- A robot hand needs four of these, 4,000 a year: the end segment of each finger, which touches the object.
- Coordinates start at its pivot, x toward the fingertip, y toward the object.
- Pivot (0, 0): a bush shank 4.95 mm across and 4.3 mm long sits in the part.
- Link pin (-6.6, -2.4): a bush shank 2.95 mm across and 4.3 mm long sits there too. Its link curls the tip.
- With the finger closed, the pivot stands 20.7 mm above the flat palm cover. The x axis then slopes down to the cover at 24.7 degrees, object side facing it. The tip must not touch.
- The object presses about 28 mm from the pivot with up to 2.1 N; the link pushes with up to 10 N.
- Screws may clamp the bushes, but not this part.
- No moulds; dry rooms.

What limits this part is the palm cover, since 2.1 N hardly loads it. The end is a round of 5.5 mm radius, centred 27.5 mm from the pivot. Closed, that centre is 20.7 - 27.5 × sin 24.7° = 9.2 mm above the cover, so 3.7 mm stays free. The finger reaches 33 mm past its last joint.

It is laser-cut from 4 mm extruded acrylic. The bush shanks are 0.3 mm longer than that, so their screws do not squeeze the plate, as long as each sheet is gauged and taken only within 0.15 mm of 4 mm. Cast sheet can be thicker than the shanks are long. Both bush holes are reamed in one jig, to 5 and 3 mm, with 3 mm of acrylic between them.

The edge facing the object is hollowed to 3 mm above the axis, so the end and the joint stand out and an object can lie between them. A spare 3 mm hole at the centre of the end round carries no load.

The part in CadQuery (millimetres):

```python
"""Finger tip."""

import math
import cadquery as cq

PLATE = 4
PIVOT_BORE, PIN_BORE = 5, 3  # reamed
LUG_R = 4  # of the acrylic round a link pin
SPARE_HOLE = 3  # in the fingers' middle phalanges and tips


def polar(radius, angle):
    return cq.Vector(radius * math.cos(math.radians(angle)), radius * math.sin(math.radians(angle)))


def bearing(way):
    """The angle of a direction in the XY plane."""
    return math.degrees(math.atan2(way.y, way.x))


# The tip has its pivot at the origin, x toward the tip and y toward the palm side.
FINGER_HEEL = polar(7, -160)  # the short link's pin on the tip
FINGER_PAD = cq.Vector(27.5, 0)


def belt(*rounds):
    """An outline that runs anticlockwise round circles (centre, radius) and along their tangents; a negative radius is a hollow."""
    rounds = [(cq.Vector(centre), radius) for centre, radius in rounds]
    runs = []
    for (a, ra), (b, rb) in zip(rounds, rounds[1:] + rounds[:1]):
        outward = bearing(b - a) - math.degrees(math.acos((ra - rb) / (b - a).Length))
        runs.append((a + polar(ra, outward), b + polar(rb, outward)))
    shape = cq.Workplane("XY").moveTo(runs[0][0].x, runs[0][0].y)
    for (_, end), (onward, _) in zip(runs, runs[1:] + runs[:1]):
        shape = shape.lineTo(end.x, end.y).tangentArcPoint((onward.x, onward.y), relative=False)
    return shape.close()


result = (
    belt(((0, 0), 6.5), (FINGER_HEEL, LUG_R), ((0, -1), 6), (FINGER_PAD, 5.5), ((17, 18), -15))
    .extrude(PLATE)
    .pushPoints([(FINGER_PAD.x, FINGER_PAD.y)])
    .circle(SPARE_HOLE / 2)
    .cutThruAll()
    .pushPoints([(0, 0)])
    .circle(PIVOT_BORE / 2)
    .cutThruAll()
    .pushPoints([(FINGER_HEEL.x, FINGER_HEEL.y)])
    .circle(PIN_BORE / 2)
    .cutThruAll()
)
```
